On top of a quadcopter sits a seat for a fibre canister, with a small computer hung beneath it. Datum: the top plate's upper face, at the seat's middle, y along the aircraft.

- Canister: 3 kg, a drum 89 mm across lying along y, on four rubber pads 8 × 20 × 1.5 mm. Under it is a foot, 39 wide and 51 long, with a 14 × 93 keel, both reaching 2 mm below the drum. The foot is relieved for two 20 mm straps, centred at y = ±13.2.
- It must stay put in a 90 N forward jolt.
- The plate has 2.9 mm holes at (±20, ±39) and a 33 × 90 opening in the middle.
- Computer: 30 × 65 mm, its upper face level with the datum, 2.9 mm holes at (±11.5, ±29). Its 14 mm square chip stands 1.2 mm proud, gives off most of 3 W, and has a 1.5 mm thermal pad to be squeezed to 1.2.
- 5,000 a year.

The seat must also carry heat away from the chip, which rules out plastic. Die-cast aluminium gives thin, shaped walls at this volume.

The block is 46 × 100 × 9.5 mm. Its top is a trough of 46 mm radius: the drum's 44.5 plus the pads. A flat recess in it takes the foot and keel, 0.5 mm deeper than they reach. Its corners are rounded and the play is only 0.15 mm a side, so the outer corners of foot and keel need a radius of at least 1 mm to drop in. The ends of the recess stop the foot from sliding, so the straps only have to hold the canister down. Two slots in each rim, 21.5 × 2 mm, pass the webbing.

Underneath, the casting is hollowed to a wall of about 1.6 mm. Over the chip its underside lies 2.4 mm above the datum: 1.2 for the chip and 1.2 for the squeezed pad.

Bosses for the plate and the computer are tapped M2.5, 4.3 mm deep from below and blind, so no screw reaches the canister. The strap slots need a slide on each side of the die.

The model, in CadQuery:

```python
"""Saddle. Seat for a fibre canister, and the vision computer's heat spreader."""

import cadquery as cq

M25 = 2.5
M25_TAP_DRILL = 2.05
LEAD_IN = 0.4
CAST_DRAFT, CAST_CORE_DRAFT = 1.6, 4
CORNER_R = 0.8
ROOT_R = 0.6
SADDLE = (46, 100, 9.5)
SADDLE_R = 5
TROUGH_R = 46
TROUGH_DEPTH = 4.5
SADDLE_WALL, SADDLE_BOSS_D, SADDLE_SCREWS = 1.6, 5.6, (40, 78)
SADDLE_RIM, TRAY_Z, TRAY_BAY_L, TRAY_KEEL_W, TRAY_R = 3, 4, 52, 15, 1.6
LASH, LASH_Y = (21.5, 2), 13.2  # slots for two 20 mm straps
SADDLE_TAP, SADDLE_DRILL = 4.3, 5.1
COMPUTER_SCREWS = (23, 58)
CHIP_H = 1.2
THERMAL_GAP = 1.2
SADDLE_POCKET = CHIP_H + THERMAL_GAP


def saddle_tray():
    """The recess within the rim: the canister's foot drops into it and is stopped all round, and its straps cross the wide bay."""
    return (
        cq.Sketch()
        .rect(SADDLE[0] - 2 * SADDLE_RIM, TRAY_BAY_L)
        .rect(TRAY_KEEL_W, SADDLE[1] - 2 * SADDLE_RIM)
        .clean()
        .vertices()
        .fillet(TRAY_R)
    )


def trough(wall):
    return (
        cq.Workplane("XZ", origin=(0, 0, SADDLE[2] - TROUGH_DEPTH + TROUGH_R))
        .circle(TROUGH_R + wall)
        .extrude(SADDLE[1] / 2, both=True)
    )


def saddle_hollow():
    """Under the saddle, round its screw bosses; it follows the tray and the trough at an even wall."""
    top = SADDLE[2] - SADDLE_WALL
    pocket = (
        cq.Sketch()
        .rect(SADDLE[0] - 2 * SADDLE_WALL, SADDLE[1] - 2 * SADDLE_WALL)
        .vertices()
        .fillet(SADDLE_R - SADDLE_WALL)
    )
    bosses = (
        cq.Workplane("XY")
        .rarray(*COMPUTER_SCREWS, 2, 2)
        .circle(SADDLE_BOSS_D / 2)
        .extrude(top, taper=-CAST_CORE_DRAFT)
    )
    rim_bosses = (
        cq.Workplane("XY")
        .rarray(SADDLE[0], SADDLE_SCREWS[1], 2, 2)
        .slot2D(SADDLE[0] - SADDLE_SCREWS[0] + SADDLE_BOSS_D, SADDLE_BOSS_D)
        .extrude(top, taper=-CAST_CORE_DRAFT)
    )
    under_bay = (
        cq.Workplane("XY", origin=(0, 0, SADDLE_POCKET))
        .rect(SADDLE[0], TRAY_BAY_L + 2 * SADDLE_WALL)
        .extrude(top, taper=-CAST_CORE_DRAFT)
    )
    under_keel = (
        cq.Workplane("XY", origin=(0, 0, SADDLE_POCKET))
        .rect(TRAY_KEEL_W + 2 * SADDLE_WALL, SADDLE[1])
        .extrude(top, taper=-CAST_CORE_DRAFT)
    )
    return (
        cq.Workplane("XY")
        .placeSketch(pocket)
        .extrude(top, taper=CAST_CORE_DRAFT)
        .cut(bosses)
        .cut(rim_bosses)
        .cut(under_bay)
        .cut(under_keel)
        .cut(trough(SADDLE_WALL))
    )


def lash_slots(reach=2 * SADDLE_RIM):
    slots = (
        cq.Sketch()
        .rarray(2 * LASH_Y, 1, 2, 1)
        .rect(*LASH)
        .reset()
        .vertices()
        .fillet(CORNER_R)
    )
    origin = (SADDLE[0] / 2 - SADDLE_RIM - LEAD_IN, 0, TRAY_Z + CORNER_R + LASH[1] / 2)
    return (
        cq.Workplane("YZ", origin=origin)
        .placeSketch(slots)
        .extrude(reach, taper=-CAST_CORE_DRAFT)
        .mirror("YZ", union=True)
    )


def saddle_form():
    plan = cq.Sketch().rect(*SADDLE[:2]).vertices().fillet(SADDLE_R)
    tray = (
        cq.Workplane("XY", origin=(0, 0, SADDLE[2]))
        .placeSketch(saddle_tray())
        .extrude(TRAY_Z - SADDLE[2], taper=CAST_CORE_DRAFT)
        .faces("<Z")
        .edges()
        .fillet(ROOT_R)
    )
    return (
        cq.Workplane("XY")
        .placeSketch(plan)
        .extrude(SADDLE[2], taper=CAST_DRAFT)
        .cut(trough(0))
        .cut(tray)
    )


saddle = saddle_form().cut(saddle_hollow()).cut(lash_slots())
for screws in (COMPUTER_SCREWS, SADDLE_SCREWS):
    holes = cq.Workplane("XY").rarray(*screws, 2, 2)
    saddle = saddle.cut(holes.circle(M25 / 2).extrude(SADDLE_TAP))
    holes = cq.Workplane("XY").rarray(*screws, 2, 2)
    saddle = saddle.cut(holes.circle(M25_TAP_DRILL / 2).extrude(SADDLE_DRILL))

result = saddle
```
